Formed ABS covers hide the uprights of a robot and may show no screws, so small fixing points on their inner walls hold them: 4,000 a year. From the screw's axis, at the face that seats on an inner panel 3 or 4 mm thick, the cover's wall is 6.84 mm away and leans toward the axis by 3 degrees with height. A 3.5 × 13 mm tapping screw comes through the panel. Each point must stand a hand's tug of 50 N on the cover, indoors, and may be unscrewed a few times for service.

Four thousand identical small pieces justify a simple injection mould, and ABS cements well to an ABS cover.

The piece has three elements. A post 7 mm in diameter takes the screw. A pad 20 mm wide and 11 mm high lies against the wall, its face leaning by the same 3 degrees so that the glue film stays even. A rib 2.4 mm thick joins the two. On roughly 200 mm² of pad, 50 N is only 0.25 MPa.

The post is 11 mm high because the screw reaches 10 mm past a 3 mm panel, and 9 past a 4 mm one. Its hole narrows from 2.9 to 2.7 mm, which gives the thread its bite and lets the core pin draw. About 2 mm of wall surrounds it.

Post and rib have 1 degree of draft. Rib and pad are at most 2.6 mm thick, and the pad thins to 1.4 mm at its top, which keeps sink marks small. The gate sits at the pad's end, off the seating and cemented faces.

The part in CadQuery (millimetres):

```python
"""Cover boss. Bonded by its pad, which lies toward +x, to the wall of a formed cover."""

import math
import cadquery as cq

WALL = 3  # all formed ABS covers
COVER_DRAFT = 3
BOSS_OFF = 7
BOSS_HIGH = 11
BOSS_PAD = 20
BOSS_D = 7
BOSS_PILOT = 2.8


def tan(angle):
    return math.tan(math.radians(angle))


pad = BOSS_OFF - WALL * tan(COVER_DRAFT)
rib_start = math.sqrt((BOSS_D / 2) ** 2 - 1.2**2)

# round boss and its rib in one outline
post = (
    cq.Workplane("XY")
    .moveTo(rib_start, 1.2)
    .threePointArc((-BOSS_D / 2, 0), (rib_start, -1.2))
    .lineTo(pad - 1.3, -1.2)
    .lineTo(pad - 1.3, 1.2)
    .close()
    .extrude(BOSS_HIGH, taper=1)
)

boss = (
    cq.Workplane("XY")
    .center(pad - 1.3, 0)
    .rect(2.6, BOSS_PAD)
    .extrude(BOSS_HIGH, taper=COVER_DRAFT)
    .union(post)
)
boss = (
    boss.edges()
    .filter(
        lambda e: e.Length() > BOSS_HIGH - 0.1
        and abs(e.Center().y) < 1.3
        and 0 < e.Center().x < pad - 1.5
    )
    .fillet(0.4)
)

pilot = cq.Solid.makeCone(BOSS_PILOT / 2 + 0.06, BOSS_PILOT / 2 - 0.06, BOSS_HIGH)

result = boss.cut(cq.Workplane(obj=pilot))
```
